The front door of a robot is a thin formed flap that lifts by its lower lip. A rib on each side joins it to a fixed frame.

Datum: the hinge axis, level and across the robot, at the middle of the frame.
- The frame is 12 mm thick. A steel pin of 4 x 22 mm turns in it at the hinge.
- A second such pin, 150 mm below, must land on the frame's magnet when the door shuts.
- The door's inner face lies 12 mm ahead of the axis here and falls back toward the outside at 13 degrees. It has two blind holes, 3.1 mm wide and 1.2 mm deep, level with the pins and 0.7 mm inboard of the frame's middle.
- Fully open, at 70 degrees, the rib rests on the frame about 15 mm past the hinge, measured along the rib, with up to 100 N. The frame's ramp is cut for a rib face that lies 7 mm ahead of the axis when the door is shut.
- Left and right should be the same piece.
- 200 a year, for indoor use.

The back must follow a curved, slanting wall, and both pins need forks. Sintered PA12 gives both in one piece without a tool, and it is tough enough for a hinge.

A strip 22.6 mm wide and 190 mm long is bonded to the door. It tapers from about 7 to 2 mm as the wall slants. Two pegs of 2.9 mm find the door's blind holes, so the pins line up without a jig. The strip runs 20 mm past the hinge, which gives it a face to rest on when the door is open.

Each fork has two cheeks of 5 mm with a gap of 12.6 mm, so the frame has 0.3 mm of play on both sides. The holes are 3.9 mm and grip the pins; the upper one turns in the frame. At 100 N the pressure in them is 100 / (2 x 5 x 3.9) = 2.6 MPa.

The rib is symmetrical about its middle. Turned over, it fits the other side.

CAD program (CadQuery, mm):

```python
"""Door rib, drawn for the +X side. The origin is on the robot's centre line, halfway up between the pins:
the hinge axis lies at y = -126 and z = 75, and the frame's middle at x = 80. Ahead is -Y, up is +Z."""

import math
import cadquery as cq

COLUMN_ROW = (168, 147, 3)  # half width, half depth and exponent of the upright skin
WALL = 3
DRAFT = math.tan(math.radians(1.5))  # the halves lean in from the side seam
BOND = 0.05
FAR = 700  # a cut that goes right through
HINGE_X = 80
HINGE_Y = -126
HINGE_Z = 750
CATCH_Z = 600
HINGE_PIN, FRAME_T, CHEEK_T, KNUCKLE_R, RIB_FACE, RIB_END, HINGE_PLAY = (4, 22), 12, 5, 5.5, 7, 20, 0.3
PEG = (3, 8)
PEG_OUT = 1


def spot(turn):
    """A point of the front skin's plan, `turn` radians round from +X; past the seam it runs straight on."""
    a, b, n = COLUMN_ROW
    c, s = math.cos(turn), math.sin(turn)
    r = 1 / abs(c) if s < 0 else (abs(c) ** n + abs(s) ** n) ** (-1 / n)
    u, v = r * c, r * s
    return cq.Vector((a - DRAFT * b * v) * u, -b * v, 0)


TURNS = [math.pi * k / 24 for k in range(-1, 26)]


def outward(turn):
    along = spot(turn + 1e-4) - spot(turn - 1e-4)
    return cq.Vector(0, 0, 1).cross(along).normalized()


def on_skin(x):
    """How far round the front skin is at that x, on the +X side."""
    low, high = 0, math.pi / 2
    for _ in range(40):
        turn = (low + high) / 2
        low, high = (turn, high) if spot(turn).x > x else (low, turn)
    return turn


def plan(wall):
    """The floor plan inside the upright front wall."""
    points = [spot(t) - outward(t) * wall for t in TURNS]
    return cq.Workplane("XY").spline(points, parameters=list(range(len(points)))).close()


def peg(x, z):
    """A peg printed on the rib, to go into the blind hole in the door's inner face."""
    turn = on_skin(x)
    out = outward(turn)
    start = spot(turn) - out * (WALL - PEG_OUT) + cq.Vector(0, 0, z)
    plane = cq.Plane(origin=start, xDir=cq.Vector(0, 0, 1), normal=out * -1)
    return cq.Workplane(plane).circle(PEG[0] / 2 - 0.05).extrude(3 * PEG_OUT)


half, inside = (HINGE_Z - CATCH_Z) / 2, FRAME_T / 2 + HINGE_PLAY
outside = inside + CHEEK_T

# the upper half: two cheeks with the pin's hole, on a rib that follows the skin
cheeks = (
    cq.Workplane("YZ", origin=(HINGE_X - outside, 0, 0))
    .center(HINGE_Y - RIB_FACE, half)
    .slot2D(2 * RIB_FACE + 2 * KNUCKLE_R, 2 * KNUCKLE_R)
    .center(RIB_FACE, 0)
    .circle((HINGE_PIN[0] - 0.1) / 2)
    .extrude(2 * outside)
    .cut(cq.Workplane("XY", origin=(HINGE_X, 0, 0)).box(2 * inside, 2 * FAR, 2 * FAR))
)
rib = cq.Workplane("XY", origin=(HINGE_X, -FAR, 0)).box(
    2 * outside, FAR + HINGE_Y - RIB_FACE, half + RIB_END, centered=(True, False, False)
)
upper = (
    rib.union(cheeks)
    .intersect(plan(WALL + BOND).extrude(FAR))
    .union(peg(HINGE_X, half))
)

result = upper.mirror("XY", union=True)
```
